A pinion must stay tight against the shoulder of a servo motor's shaft through constant starts and reversals, and this part clamps it from the free end. The pinion's bore is 35 mm, its keyway is 10 mm wide and reaches 20.8 mm from the axis, and its end face stands 1 mm beyond the end of the shaft, which has an M10 thread in its centre. The face of a gearbox lies 17 mm beyond the pinion's end. On one side, from 4 mm off the shaft's axis outward, the cast floor of the housing lies nearer, 10 mm beyond the pinion's end. Everything works in grease; 300 are needed a year.

The part has to bridge the 35 mm bore and press on the pinion alone, which the 1 mm step allows. A diameter of 50 mm gives a bearing ring about 7 mm wide. It also covers the keyway, whose corners lie 21.4 mm from the axis, so the key can't creep out.

The room beyond the pinion settles the screw. An M10 cap head is 10 mm high and 16 mm across. On a 7 mm washer it would just touch the gearbox's face 17 mm away, and its edge would run 7 mm into the housing's floor. A countersunk screw lies flush, and leaves 3 mm free over that floor and 10 mm over the gearbox.

The countersink is 22.5 mm across and 5.75 deep. In a thickness of 7 mm, 1.25 mm of plain 11 mm hole remains below it, so there is no knife edge.

C45 bar is strong enough to take the screw's pull across the bore without hardening. The washer is turned and parted from the bar, then faced on its other side.

The model, in CadQuery:

```python
"""Main end washer."""

import cadquery as cq

EASE = 0.4
CLEARANCE = {3: 3.4, 4: 4.5, 5: 5.5, 6: 6.6, 8: 9, 10: 11, 12: 13.5, 16: 17.5}
COUNTERSINK = {6: 13.5, 10: 22.5}

MAIN_WASHER = (50, 7)

size = MAIN_WASHER
screw = 10

washer = (
    cq.Workplane("XY")
    .circle(size[0] / 2)
    .extrude(size[1])
    .edges("%CIRCLE")
    .chamfer(EASE)
    .faces(">Z")
    .workplane(origin=(0, 0, size[1]))
    .cskHole(CLEARANCE[screw], COUNTERSINK[screw], 90)
)

result = washer
```
